- Joins the rod of a lift actuator to the crank that it pushes, on a radio-controlled mower.
- Bearers: two steel plates with 8.2 mm holes, 4.8 mm thick outside and 9.5 mm inside, 60.2 mm over their outer faces.
- Between them: the end of the actuator's round rod, 20 mm in diameter with an 8.2 mm cross hole, its middle 22.3 mm from the outermost face.
- Push: 1,500 N, always the same way, while the joint turns through 45°.
- It goes in from outside and must come out again with hand tools.
- Rain, dust and grass juice.
- 1,000 a year.

The holes fix the diameter near 8 mm and the plates stand far apart, so this pin is a small beam. With the push spread over the 20 mm rod, the bending moment is about 15.1 N·m. On 7.95 mm that makes 307 MPa. Mild steel would bend, so the pin is 42CrMo4, quenched and tempered to 33 HRC, which yields at more than twice that.

A head of 14 mm, 3 mm thick, stops it at the outer plate. Behind the inner plate a groove of 6 mm diameter takes an E-clip that snaps on and off. The groove starts 60.7 mm from the head, which leaves 0.5 mm of play. It lies outside the bearers, where the pin carries no bending.

Another 3 mm of pin behind the groove backs the clip, and its chamfered tip finds the holes. The pin is turned from bar, hardened and zinc plated.

The model, in CadQuery:

```python
"""Rod pin."""

import math
import cadquery as cq

PLATE_T = 4.76
CRANK_T = 9.53
HALF = 300  # over the side plates
INNER = HALF - PLATE_T
SILL = (25.4, 50.8, 3)
SILL_IN = INNER - SILL[0]
SLEEVE = (25, 11, 13)
CRANK_X = SILL_IN - SLEEVE[1] - SLEEVE[2] / 2
CHEEK_X = HALF + 3 + PLATE_T / 2
PIN_D = 8
PIN_HEAD = (14, 3)
PIN_GROOVE = (6, 0.75)
PIN_END = 3
CENTRE_HOLE = 2.2
ROD_PIN_GRIP = CHEEK_X + PLATE_T / 2 - CRANK_X + CRANK_T / 2 + 0.5


def turned(profile):
    """A round piece from its half section (radius, z)."""
    return cq.Workplane("XZ").polyline(profile).close().revolve(360, (0, 0, 0), (0, 1, 0))


def pin_outside(grip):
    """From the head to the tip, with the groove for a DIN 6799 clip."""
    r, groove, head = (PIN_D - 0.05) / 2, PIN_GROOVE[0] / 2, PIN_HEAD[0] / 2
    end = grip + PIN_GROOVE[1] + PIN_END
    return [(head - 0.6, -PIN_HEAD[1]), (head, 0.6 - PIN_HEAD[1]), (head, 0), (r, 0), (r, grip), (groove, grip), (groove, grip + PIN_GROOVE[1]),
            (r, grip + PIN_GROOVE[1]), (r, end - 0.8), (r - 0.8, end)]


grip = ROD_PIN_GRIP

outside = pin_outside(grip)
end = outside[-1][1]

result = turned(outside + [(CENTRE_HOLE * math.tan(math.radians(30)), end), (0, end - CENTRE_HOLE), (0, outside[0][1])])
```
